Two finned motor controllers ride on either side of a drone's 50 mm arm tube, and a cover above and another below must tie them to it so that they neither slide, turn nor shake loose. From the tube's axis, each controller reaches from 25.5 to 63.5 mm sideways and 26 mm up and down (25.6 mm at the screws, as its faces lean in 1° toward the fins), is 104 mm long, has M3 threads in its upper and lower faces 52.5 mm out and 34 mm either side of the middle, and starts its cooling fins 49 mm out, where rotor wash must pass freely; the tube has a 5.1 mm hole at top and bottom, midway along the controllers. The pair weighs about 0.75 kg, 22 N at 3 g, and 240,000 covers are needed a year.

As little as possible may cover the fins, so the 2 mm plate stops at their roots, 49 mm from the axis. Only small ears at the four screws reach further. Tongues turned down outside the controllers to the middle plane would hold nothing: they would stand about 0.5 mm off the fins, and the M3 screws stop a controller after 0.2 mm. Their 33 mm wide roots would also cap six of each controller's fourteen fin channels, above and below.

Three ribs under the plate are cut to the tube's 50 mm and form saddles. As the M3 screws draw both covers onto the controllers, the saddles close round the tube. With bosses 0.6 mm high under the screws, they would only just touch it when the bosses meet the controllers, and 0.1 mm of tolerance could leave them loose. The bosses are therefore only 0.3 mm high and stop 0.3 mm short of the controllers, so that the screws bend the plate and press the saddles onto the tube. With 0.1 mm of tolerance against them, 0.2 mm of that bend is left. Friction alone could creep under vibration, so a 5 mm peg enters the hole in the tube and fixes position and angle.

Glass-filled nylon is stiff enough at 2 mm and won't wear the carbon as a metal strap would. Everything draws in one direction, so the mould needs no slides.

The part in CadQuery (millimetres):

```python
"""Controller cover. One above and one below: screwed to both controllers, their saddles close round the tube and their pegs key into it.
But for the screws' ears, they end at the fins' roots, so that the rotors blow through the fins."""

from math import radians, tan
import cadquery as cq

TUBE_D, TUBE_WALL = 50, 2
DRAFT = 1
SIDES = (1, -1)
CLEARANCE = {3: 3.4, 4: 4.5, 5: 5.5, 6: 6.4, 8: 8.2}


def slope(angle):
    return tan(radians(angle))


def across(half):
    """An outline from its right half."""
    return half + [(-x, y) for x, y in reversed(half)]


def over(half):
    """An outline from its upper half."""
    return half + [(x, -y) for x, y in reversed(half)]


ESC_Y = 27.5
ESC_HIGH = 52
ESC_DEEP = 21.5
ESC_SCREW, ESC_COVER_SCREW = 34, 25
COVER_Z, COVER_WALL, COVER_LONG = ESC_HIGH / 2 + 0.2, 2, 112
SQUEEZE = 0.3  # the bosses stop this short of the controllers, so that the screws bend the plate and press the saddles onto the tube
COVER_SCREWS = [(i * ESC_SCREW, j * (ESC_Y + ESC_COVER_SCREW)) for i in SIDES for j in SIDES]

seat, edge, ear = ESC_HIGH / 2 - (ESC_COVER_SCREW - 3) * slope(DRAFT) + SQUEEZE, ESC_Y + ESC_DEEP, ESC_Y + ESC_COVER_SCREW + 4.2
rim = across(over([(ESC_SCREW - 4.2, edge), (ESC_SCREW - 4.2, ear), (ESC_SCREW + 4.2, ear), (ESC_SCREW + 4.2, edge), (COVER_LONG / 2, edge)]))
plate = (
    cq.Sketch()
    .polygon(rim + rim[:1])
    .vertices("not(<X or >X or <Y or >Y)")
    .fillet(1)
    .reset()
    .vertices("<Y or >Y")
    .fillet(4)
    .reset()
    .vertices("<X or >X")
    .fillet(5)
    .reset()
)
slot = cq.Sketch().rect(6.5, 17).vertices().fillet(3).reset()

tube = cq.Workplane("YZ").circle(TUBE_D / 2).extrude(60, both=True)
slots = (
    cq.Workplane("XY", origin=(0, 0, COVER_Z + COVER_WALL))
    .pushPoints([(x, s * 19) for x in (14, 26, 38) for s in SIDES])
    .placeSketch(slot)
    .extrude(-COVER_WALL, taper=3)
)

result = (
    cq.Workplane("XY", origin=(0, 0, COVER_Z))
    .placeSketch(plate)
    .extrude(COVER_WALL, taper=3)
    # saddles
    .pushPoints([(x, 0) for x in (-50, -17, 50)])
    .rect(2.4, TUBE_D + 0.6)
    .extrude(11 - COVER_Z, taper=DRAFT)
    .cut(tube)
    # peg
    .moveTo(0, 0)
    .circle(5 / 2)
    .extrude(TUBE_D / 2 - TUBE_WALL - COVER_Z, taper=DRAFT)
    # screw bosses
    .pushPoints(COVER_SCREWS)
    .circle(7 / 2)
    .extrude(seat - COVER_Z)
    .pushPoints(COVER_SCREWS)
    .circle(CLEARANCE[3] / 2)
    .extrude(5, combine="cut", both=True)
    .cut(slots)
)
```
